Where a drone's leg meets its skid, we need a joint that never has to come apart. Take the crossing of the two tubes' axes as datum, with z up the leg, in mm.

Both tubes are aluminium, 16 outside. The skid runs straight through, level and square to the leg. The leg starts at z = 10 and leans 15.5° sideways from plumb. Rubber feet near the skid's ends hold its axis 12 above the ground, and the joint must not touch down before they do.

In the worst landing 175 N pushes up on one foot, 153 from the leg. A stone may also knock the skid lengthwise with 60 N. It lives in wet grass and grit. Two go on each aircraft, 120 a year.

One foot's 175 N at 153 mm twists the joint with 27 N m. Over the leg's 23 mm of seat that is a couple of at least 1.2 kN, so glue alone isn't enough: the leg is bonded and clamped. Two M3 screws, 30 mm apart in ears on the stem, close a 1 mm slit. The slit starts at z = 14, which leaves the stem's root whole.

The skid is only bonded, in a barrel 42 mm long. Both bores are 16.15 mm, for a thin film of adhesive.

Barrel and stem are 22 mm across. Centred on the skid, the barrel would clear the ground by only 1 mm, so I raise it by 1 mm. That gives 2 mm of clearance and still leaves 1.9 mm of wall underneath.

It is milled from 6061: both bores go into the square block first, then each side is profiled and the stem is slit. Black anodising protects it from wet and grit.

CAD program (OpenSCAD, mm):

```openscad
// T fitting.

$fn = 96;
eps = 0.01;

CLAMP_PLAY = 0.15;  // of a tube in its clamp, before the screws close it
LEG_D = 16;
LEG_FOOT = 10;
TEE_D = 22;
TEE_L = 42;
TEE_H = 33;
TEE_SCREW_H = 27;
TEE_EAR_R = 4.5;
TEE_BORE = LEG_D + CLAMP_PLAY;
TEE_RISE = 1;  // the barrel lies above the skid's axis, 2 clear of the ground
TEE_SLIT_Z = 14;  // the slit leaves the stem's root whole
EAR_Y = 15;
EAR_X = 6;
EAR_GAP = 1;
SCREW_D = 3;
CLEAR = 3.4;

// A solid of revolution about z from [along, diameter] points.
module turned(points)
    rotate_extrude()
        polygon([for (p = points) [p[1] / 2, p[0]]]);

// A tube's bore, chamfered at its upper end.
module bore(from, to)
    turned([
        [from, 0], [from, TEE_BORE], [to - 0.5, TEE_BORE],
        [to, TEE_BORE + 1], [to + eps, TEE_BORE + 1], [to + eps, 0]
    ]);

module body() {
    translate([0, 0, TEE_RISE]) {
        rotate([90, 0, 0])
            cylinder(d = TEE_D, h = TEE_L, center = true);
        cylinder(d = TEE_D, h = TEE_H - TEE_RISE);
    }
    hull()
        for (k = [-1, 1])
            translate([0, k * EAR_Y, TEE_SCREW_H])
                rotate([0, 90, 0])
                    cylinder(r = TEE_EAR_R, h = 2 * EAR_X, center = true);
}

difference() {
    body();

    // leg and skid are bonded in, and two screws close the slit on the leg
    bore(LEG_FOOT, TEE_H);
    rotate([-90, 0, 0])
        bore(-TEE_L / 2 - eps, TEE_L / 2);
    translate([-EAR_GAP / 2, -TEE_L / 2, TEE_SLIT_Z])
        cube([EAR_GAP, TEE_L, TEE_H]);
    for (k = [-1, 1])
        translate([0, k * EAR_Y, TEE_SCREW_H])
            rotate([0, 90, 0]) {
                cylinder(d = SCREW_D, h = 2 * EAR_X + 2 * eps, center = true);
                translate([0, 0, -EAR_X - eps])
                    cylinder(d = CLEAR, h = EAR_X + eps);
            }
}
```
